Closing a rack server's back between walls 433 mm apart, this panel lets warm air out through openings of at most 5 mm and frames the sockets; 50,000 a year. From centre line and underside, it passes a jack block 60 x 14 mm at −93.5, jacks 18 x 14 mm at −177 and −200, all standing at 8.4 mm, a video socket 16.4 x 7.8 mm centred at −149.5 and 14.9 mm up, and power supplies from 73 to 212 mm, up to 41.5 mm high. Above 47.5 mm card brackets need 10 mm slots at 57.5 and −91, and three blanks close riser openings, 136 mm long at 146 and 118 mm long at −6 and −154.5, lifted upward, held by M3 screws 7.5 mm from their ends, 72 mm up; a riser's own M3 screw needs a thread at 70.5, 8 mm behind the rear face, in a tab whose top is 84 mm up; floor rivets lie 8 mm ahead of the rear face at 50, −10, −130 and −200, side rivets 9 mm ahead, 55 mm up.

So many openings in one wall suit a stamping: 1 mm galvanised steel, pierced and bent.

- **Fixing:** a foot folds forward onto the floor for four rivets, and a flange at each side takes one more.
- **Ports:** the jack openings are 0.6 mm larger than the jacks, which lets the board settle without touching.
- **Supplies:** their corner is simply cut away.
- **Risers:** the three openings run out through the top edge, so a blank lifts straight up. Each is 27 mm shorter than its blank, which leaves metal at both ends for the 3.4 mm screw holes. Between them, two 10 mm slots take the card brackets. Below each opening a ledge folds forward at 47.5 mm and stiffens the cut edge.
- **Air:** between the openings, 4.5 mm square vents stand at 6 mm pitch. They keep below the 5 mm limit, and the 1.5 mm webs still stamp cleanly in 1 mm sheet.

The part in FreeCAD (millimetres):

```python
"""Rear panel. x runs rearward from the rack posts, so the rear face lies at x = 685;
y runs from the centre line, positive to the right as seen from behind, and z up from the server's underside."""

import math

import FreeCAD as App
import Part
from FreeCAD import Vector

T = 1.0  # sheet
WIDTH = 447
DEPTH = 685
WALL, WALL_TOP = 216.5, 84  # inside face of the side walls
SIDES = (1, -1)
RIVET_HOLE = 3.3
M3_HOLE = 3.4
VENT, VENT_PITCH = 4.5, 6
BOARD_Z, BOARD_T = 6, 2.4
TOP = BOARD_Z + BOARD_T
PORT_GANG, PORT_VIDEO, PORTS_FAST = -93.5, -149.5, (-177, -200)
PSU_BAY = 69
PSU_Y = (177.5, 107.5)
CAGE_TOP = 42.5
CAGE_Y = (PSU_Y[1] - PSU_BAY / 2, PSU_Y[0] + PSU_BAY / 2)
REAR_X = DEPTH - T
LEDGE_Z = 47.5
POSTS = (57.5, -91)
POST_W = 12
WIDE_BLANK, NARROW_BLANK = 136, 118
RISER_BLANKS = [(146, WIDE_BLANK), (-6, NARROW_BLANK), (-154.5, NARROW_BLANK)]
BLANK_INSET = 7.5
BLANK_SCREW_Z = 72
BLANK_SCREWS = [y + s * (l / 2 - BLANK_INSET) for y, l in RISER_BLANKS for s in SIDES]
REAR_RIVETS, REAR_SIDE_RIVET = [(677, y) for y in (50, -10, -130, -200)], (676, 55)


def on_x(x):
    return lambda y, z: Vector(x, y, z)


def on_y(y):
    return lambda x, z: Vector(x, y, z)


def on_z(z):
    return lambda x, y: Vector(x, y, z)


def about(middle, size):
    return middle - size / 2, middle + size / 2


def row(count, pitch, middle=0):
    return [middle + (k - (count - 1) / 2) * pitch for k in range(count)]


def grid(us, vs):
    return [(u, v) for u in us for v in vs]


def block(x, y, z):
    return Part.makeBox(x[1] - x[0], y[1] - y[0], z[1] - z[0], Vector(x[0], y[0], z[0]))


def pads(points, l, w):
    """Blocks through the rear sheet, l along y and w along z."""
    return [block((REAR_X, DEPTH), about(y, l), about(z, w)) for y, z in points]


def rounds(plane, points, d, way):
    return [Part.makeCylinder(d / 2, way.Length, plane(*p), way) for p in points]


def strip(plane, middle_line, way, t=T, inside=1):
    """Sheet bent along a line; the inside radius is given in thicknesses."""
    (u0, v0), (_, v1), (u1, _) = middle_line
    du, dv = math.copysign(t / 2, u1 - u0), math.copysign(t / 2, v0 - v1)
    bend_u, bend_v = u0 + (2 * inside + 1) * du, v1 + (2 * inside + 1) * dv
    outer, inner = (r * math.sqrt(0.5) for r in (2 * inside + 2, 2 * inside))
    a = plane(u0 - du, v0)
    b = plane(u0 - du, bend_v)
    b_c = plane(bend_u - outer * du, bend_v - outer * dv)
    c = plane(bend_u, v1 - dv)
    d = plane(u1, v1 - dv)
    e = plane(u1, v1 + dv)
    f = plane(bend_u, v1 + dv)
    f_g = plane(bend_u - inner * du, bend_v - inner * dv)
    g = plane(u0 + du, bend_v)
    h = plane(u0 + du, v0)
    outline = [
        Part.LineSegment(a, b),
        Part.Arc(b, b_c, c),
        Part.LineSegment(c, d),
        Part.LineSegment(d, e),
        Part.LineSegment(e, f),
        Part.Arc(f, f_g, g),
        Part.LineSegment(g, h),
        Part.LineSegment(h, a),
    ]
    return Part.Face(Part.Wire([s.toShape() for s in outline])).extrude(way)


TAPPED_COLLAR = dict(tap=3, h=1)

x, ledge, edge, top = REAR_X + T / 2, LEDGE_Z - T / 2, WALL - 3, WALL_TOP - 3
panel = block((REAR_X, DEPTH), about(0, 2 * edge), (4, top))
panel = panel.fuse(strip(on_y(-edge), [(x, 6), (x, 1.5 * T), (671, 1.5 * T)], Vector(0, 58 + edge, 0)))
for s in SIDES:
    side_line = [(x, s * (edge - 2)), (x, s * (WALL - T / 2)), (670, s * (WALL - T / 2))]
    panel = panel.fuse(strip(on_z(LEDGE_Z + 1), side_line, Vector(0, 0, top - LEDGE_Z - 1)))

for y, length in RISER_BLANKS:  # an opening and a ledge for each riser
    w = length - 4 * BLANK_INSET
    panel = panel.cut(block((REAR_X, DEPTH), about(y, w + 3), (LEDGE_Z - 3, top)))
    ledge_line = [(x, LEDGE_Z - 4), (x, ledge), (674, ledge)]
    panel = panel.fuse(strip(on_y(y - w / 2), ledge_line, Vector(0, w, 0)))

for y, w, reach in ((70.5, 13, 15), (4 - edge, 8, 6)):
    tab_line = [(x, top - 1), (x, WALL_TOP - T / 2), (DEPTH + reach, WALL_TOP - T / 2)]
    panel = panel.fuse(strip(on_y(y - w / 2), tab_line, Vector(0, w, 0)))

panel = panel.cut(pads([(y, top) for y in POSTS], POST_W - 2 * T, 2 * (top - LEDGE_Z)))
panel = panel.cut(block((REAR_X, DEPTH), (CAGE_Y[0], edge), (0, CAGE_TOP - T)))  # supply bays
panel = panel.cut(pads([(PORT_GANG, TOP + 7)], 60.6, 14.6))
video = block((REAR_X, DEPTH), about(PORT_VIDEO, 20), about(TOP + 6.5, 11))
corners = [e for e in video.Edges if e.BoundBox.XLength > T / 2]
panel = panel.cut(video.makeFillet(2, corners))
panel = panel.cut(pads([(y, TOP + 7) for y in PORTS_FAST], 18.6, 14.6))

vents = grid(row(14, VENT_PITCH, -2), row(5, VENT_PITCH, 24)) + grid(row(16, VENT_PITCH, -160), row(2, VENT_PITCH, 33))
panel = panel.cut(pads(vents + grid((75, -68, -74), row(4, VENT_PITCH, 62)), VENT, VENT))

panel = panel.cut(rounds(on_x(REAR_X), [(y, BLANK_SCREW_Z) for y in BLANK_SCREWS], M3_HOLE, Vector(T, 0, 0)))
panel = panel.cut(rounds(on_z(T), REAR_RIVETS, RIVET_HOLE, Vector(0, 0, T)))
panel = panel.cut(rounds(on_y(-WIDTH), [REAR_SIDE_RIVET], RIVET_HOLE, Vector(0, 2 * WIDTH, 0)))

# for a riser's screw
collar_at = [(DEPTH + 8, 70.5)]
tap, h = TAPPED_COLLAR["tap"], TAPPED_COLLAR["h"]
panel = panel.fuse(rounds(on_z(WALL_TOP - T), collar_at, tap + T, Vector(0, 0, -h)))
panel = panel.cut(rounds(on_z(WALL_TOP), collar_at, tap, Vector(0, 0, -(h + T))))

result = panel.removeSplitter()
Part.show(result)
```
